This reflector surrounds the bulb of an infrared heat lamp and throws its heat forward. Heights are from its back face, with the mouth up; x and y are from its axis.

- Bulb: 150 W, 125 mm across, glass at 220 °C, front at 166 mm. Its holder, 38 mm across, passes through the back, and cooling air must pass round it.
- Back: clamped by four M4 screws at (±9, ±32.5). The holder's bracket is fixed by two 3 mm rivets at (0, ±32.5).
- Mouth: a wire guard is held by three M3 screws at a radius of 97 mm, at 91.8, 211.8 and 331.8 degrees from x.
- A plastic cage surrounds it, with an inside radius of 46 mm at the back, 82 at 97 and 106 at 192. The cage's flat end, 3 mm thick, is clamped against the back; the wall and the rim must not touch the cage.
- 20,000 a year.

Aluminium reflects infrared well, stands the heat and is light at the end of an arm. I spin the shade from 0.8 mm 3003-O sheet over a mandrel. Half-hard sheet could split in a shade as deep as its mouth is wide; soft sheet hardens as it is spun. It widens all the way to the mouth, so it comes off freely. The inside stays bright and the outside is painted black.

The back is flat out to about 39 mm, to seat the clamped parts. Its 50 mm opening leaves a 6 mm ring of air round the holder. The wall then curves out to a 91 mm radius at the mouth, about 20 mm clear of the bulb's widest part.

At 186 mm high, the mouth stands some 20 mm beyond the bulb's front, so the guard keeps off the glass. A flat rim out to 102 mm stiffens the thin edge and stays inside the cage. Sheet this thin holds no thread, so the rim has three 4.2 mm holes for self-clinching M3 nuts.

CAD program (CadQuery, mm):

```python
"""Shade."""

import math

import cadquery as cq

M4_HOLE = 4.5
CAP_SCREWS = [(x, y) for y in (-32.5, 32.5) for x in (-9, 9)]
BRACKET_RIVETS = [(0, y) for _, y in CAP_SCREWS[::2]]
RIVET_HOLE = 3.1
NECK_D = 50  # air passage through cage and shade
SHADE_T, SHADE_H, SHADE_RIM_R = 0.8, 186, 102
SHADE_INSIDE = [(NECK_D / 2, SHADE_T), (41.5, SHADE_T, 3), (76, 94, 900), (91, SHADE_H, 3), (SHADE_RIM_R, SHADE_H)]
GUARD_NUT_HOLE = 4.2
SPOKES = 3
SPOKE_EYE_R = 3
SPOKE_EYE_AT = 97


def rounded(corners, t):
    """Points of the line through the corners, t to its right: start, (arc start, middle, end) per corner, end."""
    points = [cq.Vector(*c[:2]) for c in corners]
    ways = [(b - a).normalized() for a, b in zip(points, points[1:])]

    def beside(point, way):
        p = point + way.cross(cq.Vector(0, 0, 1)) * t
        return (p.x, p.y)

    line = [beside(points[0], ways[0])]
    for corner, p, u, v in zip(corners[1:-1], points[1:-1], ways, ways[1:]):
        r = corner[2]
        half = u.getAngle(v) / 2
        reach = r * math.tan(half)
        middle = p + (v - u).normalized() * (r / math.cos(half) - r)
        line += [beside(p - u * reach, u), beside(middle, (u + v).normalized()), beside(p + v * reach, v)]
    return line + [beside(points[-1], ways[-1])]


def trace(sketch, line):
    for start, middle, end in zip(line[1::3], line[2::3], line[3::3]):
        sketch = sketch.lineTo(*start).threePointArc(middle, end)
    return sketch.lineTo(*line[-1])


def strip(corners, t):
    """The section of a sheet, t thick, that lies to the right of a line through the corners."""
    inside = rounded(corners, 0)
    outside = rounded(corners, t)[::-1]
    section = trace(cq.Workplane("XZ").moveTo(*inside[0]), inside)
    return trace(section.lineTo(*outside[0]), outside).close()


shade = strip(SHADE_INSIDE, SHADE_T).revolve(360, (0, 0, 0), (0, 1, 0))

# the bracket's feet have the same
shade = (
    shade.copyWorkplane(cq.Workplane("XY"))
    .pushPoints(CAP_SCREWS)
    .circle(M4_HOLE / 2)
    .cutBlind(SHADE_T)
)
shade = (
    shade.copyWorkplane(cq.Workplane("XY"))
    .pushPoints(BRACKET_RIVETS)
    .circle(RIVET_HOLE / 2)
    .cutBlind(SHADE_T)
)

shade = (
    shade.copyWorkplane(cq.Workplane("XY", origin=(0, 0, SHADE_H)))
    .polarArray(
        math.hypot(SPOKE_EYE_AT, SPOKE_EYE_R),
        90 + math.degrees(math.atan2(SPOKE_EYE_R, SPOKE_EYE_AT)),
        360,
        SPOKES,
    )
    .circle(GUARD_NUT_HOLE / 2)
    .cutBlind(-2)
)

result = shade
```
